- 480 a year, for a scissor lift stage whose sliders run on two fixed rods. This part holds both rods at one end.
- Datum: the plate's face, and the plane of the rod ends.
- Rods: 9.98 mm diameter, 30 mm apart, axes 10 mm above the face. They must not turn or creep.
- Plate: a pocket 2 mm deep and 56.06 wide, from 9 mm inboard of the rod ends to the plate's end, 19 mm outboard. Its two inboard corners have a radius of 2.8 mm. Two M5 screws come from behind, 9 mm outboard and 30 apart.
- Room above the face: a drive housing comes down to 5.8 mm from 7 mm outboard onward, and a cross block to 24 mm over the rest.
- Inboard, a slider stops 15.5 mm from the rod ends' plane.
- Worst load: 700 N on each rod, toward the plate.

The space above gives this piece its L shape. Where the housing comes down, the foot may stand less than 5.8 mm above the plate, so it stands 4 mm. Further inboard there is room for an upright 20 mm high.

I mill it from 6061. The upright is 9 mm thick, which leaves the slider 6.5 mm at its end of travel. A rod presses on its bore with 700 / (10 × 9) = 8 MPa.

The two bores are made in one setting, so their spacing doesn't depend on assembly. They break out just above the foot, and the rods end flush with the upright. An M4 thread from the top meets each bore. About 5 mm of metal there takes a 4 mm set screw, which pins the rod.

With the 2 mm in the pocket the foot is 6 mm thick, enough for the M5 threads. The sole's edges are chamfered to enter the pocket.

The part in build123d (millimetres):

```python
"""Rod support. Stands on z = 0, the pocket's floor, with the upright's outer face on x = 0; the plate's face is at z = 2."""

from build123d import *

PIVOT_H = 10  # pivots and rods over a plate
LEAD_IN = 0.3
PLATE_L = 220
POCKET_DEPTH = 2
SUPPORT_X, SUPPORT_W, SUPPORT_T, FOOT_R, HEEL_R = 91, 56, 9, 2, 3
SUPPORT_H, FOOT_T, ROD_H = 20 + POCKET_DEPTH, 4 + POCKET_DEPTH, PIVOT_H + POCKET_DEPTH  # from the support's sole
FOOT_L = PLATE_L / 2 - SUPPORT_X
SUPPORT_SCREW = (100, 15)
SUPPORT_BORE = SUPPORT_T + 0.5  # runs out over the foot
ROD_D = 10
GUIDE_Y = 15
UP = (Align.CENTER, Align.CENTER, Align.MIN)


def turned(profile):
    """A solid of revolution about z from (radius, z) corners."""
    with BuildPart() as body:
        with BuildSketch(Plane.XZ):
            Polygon(*profile, align=None)
        revolve(axis=Axis.Z)
    return body.part


def bore(d, depth, through=False):
    """Cutter for a fitting hole that runs down from z = 0, with a lead-in at each mouth."""
    r = d / 2
    far = [(r, LEAD_IN - depth), (r + LEAD_IN, -depth)] if through else [(r, -depth)]
    return turned([(0, 0), (r + LEAD_IN, 0), (r, -LEAD_IN), *far, (0, -depth)])


def support_outline():
    with BuildSketch() as outline:
        with Locations((-SUPPORT_T, 0)):
            Rectangle(SUPPORT_T + FOOT_L, SUPPORT_W, align=(Align.MIN, Align.CENTER))
        fillet(outline.vertices().group_by(Axis.X)[-1], FOOT_R)
        fillet(outline.vertices().group_by(Axis.X)[0], HEEL_R)
    return outline.sketch


with BuildPart() as body:
    extrude(support_outline(), SUPPORT_H)
    chamfer(body.edges().group_by(Axis.Z)[0], LEAD_IN)
    with Locations((0, 0, FOOT_T)):
        Box(FOOT_L, SUPPORT_W, SUPPORT_H, align=(Align.MIN, Align.CENTER, Align.MIN), mode=Mode.SUBTRACT)
    with Locations(*[Location((-SUPPORT_T, side * GUIDE_Y, ROD_H), (0, -90, 0)) for side in (-1, 1)]):
        add(bore(ROD_D, SUPPORT_BORE), mode=Mode.SUBTRACT)
    with Locations(*[(-SUPPORT_T / 2, side * GUIDE_Y, ROD_H) for side in (-1, 1)]):
        Cylinder(4 / 2, SUPPORT_H, align=UP, mode=Mode.SUBTRACT)
    with Locations(*[(SUPPORT_SCREW[0] - SUPPORT_X, side * SUPPORT_SCREW[1]) for side in (-1, 1)]):
        Cylinder(5 / 2, FOOT_T, align=UP, mode=Mode.SUBTRACT)

result = body.part
```
